- Close the end of an aircraft's centre wing, where a removable outer wing plugs in. One design serves both ends.
- Datum: x forward, z up. The wing is 53 mm thick there, with its nose at x = 131 and its trailing edge at x = -178; its skins are 1.1 mm thick.
- Behind the rib end a 34 mm square spar with a 26 mm bore, at (55, 163), and a 16 mm square tube with a 13 mm bore, at (-100.1, 163.9).
- Through it pass a 25.7 mm square joiner into the spar, and a lug 11 wide by 12 high, centred on (-100.1, 163.4), into the tube.
- A 16 mm connector sits at (0, 167), with M3 screws 13 mm either side. A 6 mm dowel enters at (-85, 163).
- When the aircraft is caught, the outer wing presses the rib against the small tube's end with 13 kN.
- 80 a year.

The catch decides the material. On the small tube's end, 13 kN over about 82 mm² is 159 MPa. That would crush plywood, but 6061-T6 carries it. The rib is 4 mm thick, which also gives the M3 screws their thread.

It is a flat plate, laser-cut, with the threads and the 6.1 mm dowel hole made in a jig. The outline lies inside the skins with 0.15 mm for glue. At x = -155, where the wing gets thin, it is cut off square.

The lug's opening is 11.3 by 12.3 mm, smaller than the tube's bore, so the rib backs nearly the whole end of the tube. The joiner has a 26.2 mm opening, so the spar's bore guides it and not the rib. A slot and a 22 mm hole take out weight. The plate is alike from both faces, so it fits either end.

The model, in build123d:

```python
"""End rib."""

import math
from build123d import *

X = Vector(1, 0, 0)
Y = Vector(0, 1, 0)
SIDES = (-1, 1)  # lower, upper; for the connector's screws aft, forward
BOND = 0.15
FIT = 0.1
PITCH = {2: 0.4, 2.5: 0.45, 3: 0.5, 4: 0.7, 5: 0.8, 6: 1, 8: 1.25, 10: 1.5, 16: 1}
SKIN = 1.1
HINGE_Z = 162
ROOT_ROW = (131, 157, 40, 168, 26.5, -123, HINGE_Z)
SPAR_X = 55
SPAR_Z = 163
SPAR_BORE = 26
END_RIB_T = 4
CROSS_BORE = 13
CROSS_TUBE_AT = (-100.1, 163.9)
DRAG_LUG_W = 11
DRAG_LUG_T = 12
DRAG_LUG_Z = CROSS_TUBE_AT[1] - (CROSS_BORE - DRAG_LUG_T) / 2
WING_PLUG_X = 0
WING_PLUG_Z = 167
WING_PLUG_SCREW = 13
DOWEL_X = -85
NOSE_R = 10
SURFACE_CHORD = 55
SHROUD = 7


def rod(at, way, d, length):
    return Solid.make_cylinder(d / 2, length, Plane(Vector(at), z_dir=way))


def rounded(xs, ys, r, front_r=None):
    """A rectangle with round corners; those at its greater x may have a radius of their own."""
    face = Face(Wire.make_polygon([(xs[0], ys[0]), (xs[1], ys[0]), (xs[1], ys[1]), (xs[0], ys[1])]))
    face = face.fillet_2d(r, face.vertices().group_by(Axis.X)[0])
    return face.fillet_2d(front_r or r, face.vertices().group_by(Axis.X)[-1])


def cut(*shapes):
    add(list(shapes), mode=Mode.SUBTRACT)


def hole(at, along, d, depth, kind="drill"):
    """A hole that is drilled in a jig; kind is drill, ream or tap."""
    return dict(at=Vector(at), along=Vector(along).normalized(), d=d, depth=depth, kind=kind)


def pilot(h):
    """Diameter and depth of the drill that opens a hole."""
    if h["kind"] == "tap":
        return h["d"] - PITCH[h["d"]], h["depth"] + 3 * PITCH[h["d"]]
    return (round(20 * (h["d"] - 0.2)) / 20, h["depth"] + 1) if h["kind"] == "ream" else (h["d"], h["depth"])


def drill(holes):
    cut(*[rod(h["at"] - h["along"], h["along"], h["d"], h["depth"] + 1) for h in holes])
    if piloted := [h for h in holes if h["kind"] != "drill"]:
        cut(*[rod(h["at"], h["along"], *pilot(h)) for h in piloted])


def plate(sketch, z0, z1, holes=(), plane=Plane.XY):
    with BuildPart() as piece:
        extrude(plane.offset(z0) * sketch, z1 - z0, dir=plane.z_dir)
        if holes:
            drill(holes)
    return piece.part


def pierce(points, d):
    with Locations(*points):
        Circle(d / 2, mode=Mode.SUBTRACT)


def window(xs, ys, r=0):
    cut(rounded(xs, ys, r) if r else Face(Wire.make_polygon([(xs[0], ys[0]), (xs[1], ys[0]), (xs[1], ys[1]), (xs[0], ys[1])])))


def mix(a, b, f):
    return tuple(p + (q - p) * f for p, q in zip(a, b))


def contour(row, side, tail):
    """One side of an aerofoil from its nose aft: to the trailing edge with tail, else to the shroud ahead of the hinge."""
    nose_x, nose_z, crown_x, crown_z, half, hinge_x, hinge_z = row
    crown, hinge = crown_z + side * half, hinge_z + side * NOSE_R
    points = [Vector(crown_x + (nose_x - crown_x) * math.cos(t), nose_z + (crown_z - nose_z) * math.sin(t) ** 2 + side * half * math.sin(t)) for t in (math.radians(10 * i) for i in range(10))]
    end = 1 if tail else 1 - SHROUD / (crown_x - hinge_x)
    points += [Vector(crown_x + (hinge_x - crown_x) * w, crown + (hinge - crown) * w ** 1.8) for w in (end * i / 8 for i in range(1, 9))]
    if tail:
        points += [Vector(mix((hinge_x, hinge), (hinge_x - SURFACE_CHORD, hinge_z + side * 1.3), i / 3)) for i in (1, 2, 3)]
    return points


def inset(points, side, depth, drift=None):
    """The contour moved inward; drift is each point's shift for a millimetre of span, which widens the wall's cut."""
    moved = [points[0] - X * depth * (math.hypot(1, drift[0].X) if drift else 1)]
    for i in range(1, len(points)):
        along = (points[min(i + 1, len(points) - 1)] - points[i - 1]).normalized()
        inward = Vector(-along.Y, along.X) * side
        moved.append(points[i] + inward * depth * (math.hypot(1, drift[i].dot(inward)) if drift else 1))
    return moved


def curve(points):
    return Edge.make_spline(list(points), parameters=list(range(len(points))))


def loop(*runs):
    """A closed wire of curves through runs of points, with straight lines between them."""
    edges = []
    for run, following in zip(runs, runs[1:] + runs[:1]):
        edges += ([curve(run)] if len(run) > 1 else []) + [Edge.make_line(run[-1], following[0])]
    return Wire(edges)


def outline(row, depth=0, tail=False):
    """A whole aerofoil, from its lower rear end round the nose to its upper rear end."""
    lower, upper = (inset(contour(row, side, tail), side, depth) for side in SIDES)
    return lower[:0:-1] + upper


def square(x, z, size):
    return (x - size / 2, x + size / 2), (z - size / 2, z + size / 2)


def rib_face(points, rear):
    """A rib's outline, cut square at its rear."""
    return Face(loop(points)) - Face(Wire.make_polygon([(rear, -400), (rear, 400), (rear - 400, 400), (rear - 400, -400)]))


WING_PLUG_SCREWS = [WING_PLUG_X + s * WING_PLUG_SCREW for s in SIDES]
END_RIB_HOLES = [hole((x, END_RIB_T / 2, WING_PLUG_Z), -Y, 3, 6, "tap") for x in WING_PLUG_SCREWS] + [hole((DOWEL_X, END_RIB_T / 2, SPAR_Z), -Y, 6.1, 7)]


def joint_openings():
    """The ways of joiner, lug and connector through the rib, then a slot and a round hole that save weight."""
    window(*square(SPAR_X, SPAR_Z, SPAR_BORE + 2 * FIT))
    with Locations((CROSS_TUBE_AT[0], DRAG_LUG_Z)):
        Rectangle(DRAG_LUG_W + 2 * BOND, DRAG_LUG_T + 2 * BOND, mode=Mode.SUBTRACT)
    pierce([(WING_PLUG_X, WING_PLUG_Z)], 16.2)
    window((-68, -22), (156, 176), 9)
    pierce([(97, SPAR_Z)], 22)


with BuildSketch() as rib:
    add(rib_face(outline(ROOT_ROW, SKIN + BOND, True)[1:-1], -155))
    joint_openings()

result = plate(rib.sketch, -END_RIB_T / 2, END_RIB_T / 2, END_RIB_HOLES, Plane.XZ)
```
